A pilot must see from across the room which side of a caged drone is the front, and wants a place there to tie a ribbon 12 mm wide. The part stands on the guard's front top rail, a 4 mm carbon tube along x, whose axis is the datum. White netting covers the rail, with its upper side 4.1 mm above the axis; its 0.6 mm strands cross the rail at x = 0 and every 9 mm either way. In front of the rail, toward +y, the netting hangs down 3.5 mm from the axis. The ribbon may be tugged with 20 N. Nothing may stand more than 50 mm above the rail. It is an indoor part, five a year.

To be seen it must stand up, so a black blade 24 mm wide rises 36 mm above the net. Near its middle is a slot of 15 x 7 mm, which passes a 12 mm ribbon.

The piece has to hold the rail without cutting the net. Two forks, each 6.5 mm wide and centred 4.5 mm either side of the middle strand, go down through neighbouring meshes, which are 8.4 mm open. They straddle the tube with 4.4 mm gaps and are bonded to it. A base of 24 x 30 x 3.5 mm sits on the net above them.

The blade is 3.5 mm thick and narrows to a 17 mm neck, thickened to 5.8 mm where it meets the base. Where the thickening ends, a 20 N tug at the middle of the top edge gives 20 x 22 / 35 mm³ = 13 MPa, little for PA12. Powder printing makes forks, base, ear and blade in one piece.

The hold on the rail needs more than glue. The same tug, 36 mm above the axis, turns the tab about the tube with 20 x 36 = 720 N mm. Over the upper half of the tube in both forks the glue alone would bear 720 / (3.14 x 2 x 13 x 2) = 4.4 MPa, where epoxy on PA12 may give way at 5. The tube, with its 2 mm bore, would be sheared with 720 x 2 / 23.6 = 61 MPa, about all that lengthwise fibres stand. That leaves no reserve for 20 N. So an ear 10 mm wide and 5 mm thick runs from the base to the M3 insert in the top of the rail's corner joint, at x = -24. It shares the twist with the glue, and could bear all of it at 720 / (0.246 x 10 x 5²) = 12 MPa.

The marker that stands on that insert goes on top of the ear, 5 mm higher, and is screwed down firmly, for it serves as the ear's nut. Its designer is asked for a stud of 16 mm instead of 12: 6 mm in the insert, 5 in the ear and 5 in the marker. The whole twist, tipping the ear over the edge of the joint's 8 mm crown, would pull the stud with 720 / 4 = 180 N. That is 180 / (3.14 x 4 x 6) = 2.4 MPa round the insert and 180 / (3.14 x 3 x 5 / 2) = 8 MPa in the marker's thread, little for either plastic.

CAD program (CadQuery, mm):

```python
"""Slotted tab."""

import cadquery as cq

ROD_D = 4
MESH, TWINE = 9, 0.6
SOCKET_R = 3.5
SLEEVE_D = 4.4
NET_R = SOCKET_R + TWINE
TAB_W = 24
TAB_L = 30
TAB_T = 3.5
TAB_INSET = 4
FORK_W, FORK_DROP = 6.5, 2
BLADE_Y, BLADE_T, BLADE_H, BLADE_DIP, NECK_W, NECK_H, NECK_T = 12, 3.5, 36, 4, 17, 12, 7
SLOT_L, SLOT_W, SLOT_Z = 15, 7, 21
EAR_W, EAR_T, EAR_REACH = 10, 5, 24  # from the middle of the tab to the insert in the corner joint
PRINTED_M3 = 3.4  # left as printed


def tab_base():
    """The plate that the blade stands on; two forks reach through the net and straddle the rail."""
    base = (
        cq.Workplane("XY", origin=(0, TAB_L / 2 - TAB_INSET, NET_R))
        .rect(TAB_W, TAB_L)
        .extrude(TAB_T)
        .edges("|Z")
        .fillet(1.5)
    )
    for way in (1, -1):
        fork = (
            cq.Workplane("YZ", origin=(way * MESH / 2, 0, 0))
            .pushPoints([(0, (NET_R - FORK_DROP) / 2)])
            .rect(2 * (SOCKET_R - 0.1), NET_R + FORK_DROP)
            .extrude(FORK_W / 2, both=True)
            .pushPoints([(0, (ROD_D - SLEEVE_D) / 2 - ROD_D / 2)])
            .slot2D(ROD_D + SLEEVE_D, SLEEVE_D, 90)
            .extrude(FORK_W / 2, both=True, combine="cut")
        )
        base = base.union(fork)
    return base


base = tab_base()

blade = (
    cq.Workplane("XZ", origin=(0, BLADE_Y, NET_R))
    .moveTo(-TAB_W / 2 + 3, BLADE_H)
    .lineTo(-TAB_W / 2, BLADE_H)
    .lineTo(-TAB_W / 2, NECK_H)
    .lineTo(-NECK_W / 2, NECK_H - 2)
    .lineTo(-NECK_W / 2, 0)
    .lineTo(NECK_W / 2, 0)
    .lineTo(NECK_W / 2, NECK_H - 2)
    .lineTo(TAB_W / 2, NECK_H)
    .lineTo(TAB_W / 2, BLADE_H)
    .lineTo(TAB_W / 2 - 3, BLADE_H)
    .threePointArc((0, BLADE_H - BLADE_DIP), (-TAB_W / 2 + 3, BLADE_H))
    .close()
    .pushPoints([(0, SLOT_Z)])
    .slot2D(SLOT_L, SLOT_W)
    .extrude(-BLADE_T)
    .edges("|Y")
    .edges(">Z")
    .fillet(1)
)

neck = (
    cq.Workplane("YZ")
    .polyline([
        (BLADE_Y, NET_R),
        (BLADE_Y + NECK_T, NET_R),
        (BLADE_Y + BLADE_T, NET_R + NECK_H - 2),
        (BLADE_Y, NET_R + NECK_H - 2),
    ])
    .close()
    .extrude(NECK_W / 2, both=True)
)

# the ear, which keeps the tab from turning about the rail
ear = (
    cq.Workplane("XY", origin=(0, 0, NET_R))
    .pushPoints([(-EAR_REACH / 2, 0)])
    .slot2D(EAR_REACH + EAR_W, EAR_W)
    .extrude(EAR_T)
    .pushPoints([(-EAR_REACH, 0)])
    .circle(PRINTED_M3 / 2)
    .extrude(EAR_T, combine="cut")
)

result = base.union(blade).union(neck).union(ear)
```
